Front panel for the bed of a woodworking machine: it closes the welded frame toward the operator and carries the vacuum instruments.

Measure from the bed's middle and from the floor.
- Edge strips of 2 mm sheet stand behind it. The horizontal ones are 4996 long, with outer faces at heights 20 and 665. The upright ones have outer faces at 2500 to either side.
- Two vacuum gauges sit at -187 and 155, height 330: body 64, front ring 92, three M4 screws on an 80 circle, one at the top.
- Two hose couplings with M16 thread sit at -71 and 39, height 330, each clamped by a nut behind.

It bears no load beyond a knock from a panel or a knee. Hands touch its edges. Our press brake takes 3 m. 200 a year.

At 5 m this sheet is too long for the brake, so it stays flat. The strips behind it are welded on and ground flush, and give it the stiffness that folded edges would.

It is a 5000 x 645 blank of 2 mm DC01, flush with the outer faces of all four strips. One laser program cuts the outline and every hole, so the instruments line up without marking out. The sheet is painted after welding.

The gauge holes are 66, 1 mm clear around the 64 body and well hidden under the 92 ring. Their screw holes are 4.5 for M4. The couplings get 16.5, which leaves a full ring of sheet for the nut to clamp. The outer edges are broken by 0.3, because people lean and reach over them.

The model, in build123d:

```python
"""Front skin."""

import math
from functools import cache
from build123d import *

BACK = (0, 1, 0)
UP = (0, 0, 1)
DOWN = (0, 0, -1)
CLEAR = {3: 3.4, 4: 4.5, 5: 5.5, 6: 6.6, 8: 9, 10: 11, 30: 30.5}
SHEET = 2
EDGE_BREAK, FINGER_HOLE = 0.3, 25  # cut edges that a hand meets are broken, and so are the rims of holes from this size, unless an instrument covers them, as here


def row(first, pitch, count):
    return [first + k * pitch for k in range(count)]


def ring(diameter, count, first=45):
    return [(diameter / 2 * math.cos(math.radians(a)), diameter / 2 * math.sin(math.radians(a))) for a in row(first, 360 / count, count)]


BED_HALF = 2500
SKIN_Z = (20, 665)
GAUGE_XS = (-187, 155)
COUPLING_XS = (-71, 39)
GAUGE_Z = 330
GAUGE_SCREWS = ring(80, 3, 90)


def facing(point, way):
    """A place at the point whose z runs along the way."""
    return Location(Plane(point, z_dir=way))


def block(x, y, z, mode=Mode.ADD):
    with Locations((sum(x) / 2, sum(y) / 2, sum(z) / 2)):
        Box(abs(x[1] - x[0]), abs(y[1] - y[0]), abs(z[1] - z[0]), mode=mode)


def span(size, middle=0):
    return middle - size / 2, middle + size / 2


def rods(d, length, points, way=UP, mode=Mode.ADD):
    with Locations(*[facing(point, way) for point in points]):
        Cylinder(d / 2, length, align=(Align.CENTER, Align.CENTER, Align.MIN), mode=mode)


def holes(d, depth, points, way=DOWN):
    rods(d, depth, points, way, Mode.SUBTRACT)


def break_edges(sheet, thick):
    """Chamfers both edges of the faces that are cut through the sheet so far; round holes only where a finger goes in."""
    is_across = lambda edge: edge.geom_type == GeomType.LINE and abs(edge.length - thick) < 0.01
    is_wide = lambda face: face.geom_type == GeomType.CYLINDER and any(edge.is_closed and 2 * edge.radius >= FINGER_HOLE for edge in face.edges())
    cut = [face for face in sheet.faces() if len(face.edges().filter_by(is_across)) + is_wide(face) > 1]
    chamfer([edge for face in cut for edge in face.edges() if not is_across(edge)], EDGE_BREAK)


@cache
def make_front_skin():
    with BuildPart() as skin:
        block(span(2 * BED_HALF), (0, SHEET), SKIN_Z)  # too large for the brake: its edges are welded on and ground flush
        break_edges(skin, SHEET)
        holes(66, SHEET, [(x, 0, GAUGE_Z) for x in GAUGE_XS], BACK)
        holes(CLEAR[4], SHEET, [(x + u, 0, GAUGE_Z + v) for x in GAUGE_XS for u, v in GAUGE_SCREWS], BACK)
        holes(16.5, SHEET, [(x, 0, GAUGE_Z) for x in COUPLING_XS], BACK)
    return skin.part


result = make_front_skin()
```
